A robot charges by driving its nose against a dock, whose two spring fingers press on two contact plates. This part holds the plates in the nose and frames them.
- Datum: the nose's foremost point, on the centreline, 127 mm above the ground.
- The nose is a curved shell. Seen from above, its face is a smooth curve that falls back 4, 18, 40 and 61 mm at 50, 100, 132 and 149 mm to each side of the datum. Below the datum it leans back 11 mm in 77; above it, it slopes back at 45° up to 140 mm, where a bar passes.
- It has two openings, 38.4 mm wide and 24.4 high, centred 32 mm to each side and 102 mm above the ground.
- Contact plates: 33.4 x 19.4 x 2 mm, each with an M4 stud to the rear. Their backs lie 20 mm behind the datum.
- The plates carry 18 V and must not touch each other, or anything that brushes the nose.
- Wet grass; three a year.

The plates have to sit well behind the surface, so the part is a frame with two pockets. Each pocket is 34 x 20 mm inside, 0.3 mm clear round its plate, and about 18 mm deep, out of reach of a flat object. Walls and floor are 2 mm thick, and a 4.5 mm hole in each floor passes the stud.

Outside, the pockets measure 38 x 24 mm and enter the nose's openings with 0.2 mm a side. That places the bezel while its adhesive sets. The frame, 126 x 54 mm, follows the nose's curve, lean and top slope 0.1 mm off its face, which leaves room for the glue, and stands 3 mm proud. Both are measured straight forward: square to the 45° top slope they come to 0.07 and 2.1 mm. Its top edge lies at 139 mm, just under the bar.

A curved, sloping back with deep pockets would need a costly mould. At three a year it is sintered in PA12, which also insulates.

The model, in build123d:

```python
"""Contact bezel. The nose points to +x and z = 0 is the ground; the datum, the nose's foremost point, lies at (390, 0, 127)."""

from collections import namedtuple
from functools import cache
from build123d import *

X = Vector(1, 0, 0)
SIDES = (-1, 1)  # right, left
CLEAR = {2: 2.4, 2.5: 2.9, 3: 3.4, 4: 4.5, 5: 5.5, 6: 6.6, 8: 9}
HALF = 10
LOW_Z = 150
FRAME_BOTTOM = LOW_Z - HALF
NOSE_PLAN = ((329, -149), (350, -132), (372, -100), (386, -50), (390, 0))
NOSE_FOOT = 50
NOSE_LEAN = 11
NOSE_BEVEL = 13
BEZEL = (126, 54)
BEZEL_Z = 112
Bore = namedtuple("Bore", "at along d depth tap thread sink well point fine", defaults=(0, 0, 0, None, False, 0))


def facing(at, z_dir, x_dir=None):
    return Plane(origin=Vector(at), x_dir=x_dir, z_dir=z_dir).location


def plain(at, along, d, depth, well=None):
    return Bore(Vector(at), Vector(along), d, depth, well=well)


def drill(holes):
    """Cuts these holes into the piece that is being built."""
    tools = []
    for h in holes:
        r, mouth = h.d / 2, (h.sink or h.tap or h.d) / 2
        outline = [(0, -h.well[1]), (h.well[0] / 2, -h.well[1]), (h.well[0] / 2, 0)] if h.well else [(0, 0)]
        outline += [(mouth, 0)] if outline[-1] != (mouth, 0) else []
        outline += [(r, mouth - r)] if h.sink else [(mouth, h.thread)] if h.tap else []
        if not h.tap or h.depth > h.thread:
            outline += [(r, h.thread)] * bool(h.tap) + [(r, h.depth)]
        outline += [(0, h.depth + 0.6 * r * h.point)]
        tools.append(facing(h.at, h.along) * Solid.revolve(Face(Wire.make_polygon([(x, 0, z) for x, z in outline])), 360, Axis.Z))
    add(tools, mode=Mode.SUBTRACT)


def block(x, y, z, mode=Mode.ADD):
    """A box between the limits of each axis."""
    add(Solid.make_box(abs(x[1] - x[0]), abs(y[1] - y[0]), abs(z[1] - z[0]), Plane(origin=(min(x), min(y), min(z)))), mode=mode)


def nose_body(grown, foot=NOSE_FOOT):
    """All that lies behind the nose's face, which leans in toward the ground and is bevelled at the top."""
    sections = []
    for z, back in ((foot, NOSE_LEAN), (FRAME_BOTTOM - NOSE_BEVEL, 0), (FRAME_BOTTOM, NOSE_BEVEL)):
        points = [(x + grown - back, y, z) for x, y in NOSE_PLAN + tuple((x, -y) for x, y in NOSE_PLAN[-2::-1])]
        sections.append(Wire([Edge.make_spline(points), *Wire.make_polygon([points[-1], (270, -NOSE_PLAN[0][1], z), (270, NOSE_PLAN[0][1], z), points[0]], close=False).edges()]))
    return Solid.make_loft(sections, ruled=True)


WINDOW_Y, WINDOW, WINDOW_FLOOR, WINDOW_Z = 32, (34, 20), 370, 102


def window_box(side, wall, x, mode):
    block(x, (side * WINDOW_Y - WINDOW[0] / 2 - wall, side * WINDOW_Y + WINDOW[0] / 2 + wall), (WINDOW_Z - WINDOW[1] / 2 - wall, WINDOW_Z + WINDOW[1] / 2 + wall), mode)


@cache
def make_contact_bezel():
    """Its top follows the nose's bevel."""
    with BuildPart() as bezel:
        with BuildSketch(Plane.YZ.offset(360)):
            with Locations((0, BEZEL_Z)):
                RectangleRounded(*BEZEL, 4)
        extrude(amount=40)
        add(nose_body(0.1), mode=Mode.SUBTRACT)
        for side in SIDES:
            window_box(side, 2, (WINDOW_FLOOR - 2, 400), Mode.ADD)
        add(nose_body(3), mode=Mode.INTERSECT)
        for side in SIDES:
            window_box(side, 0, (WINDOW_FLOOR, 400), Mode.SUBTRACT)
        drill([plain((WINDOW_FLOOR, side * WINDOW_Y, WINDOW_Z), -X, CLEAR[4], 2) for side in SIDES])
    return bezel.part


result = make_contact_bezel()
```
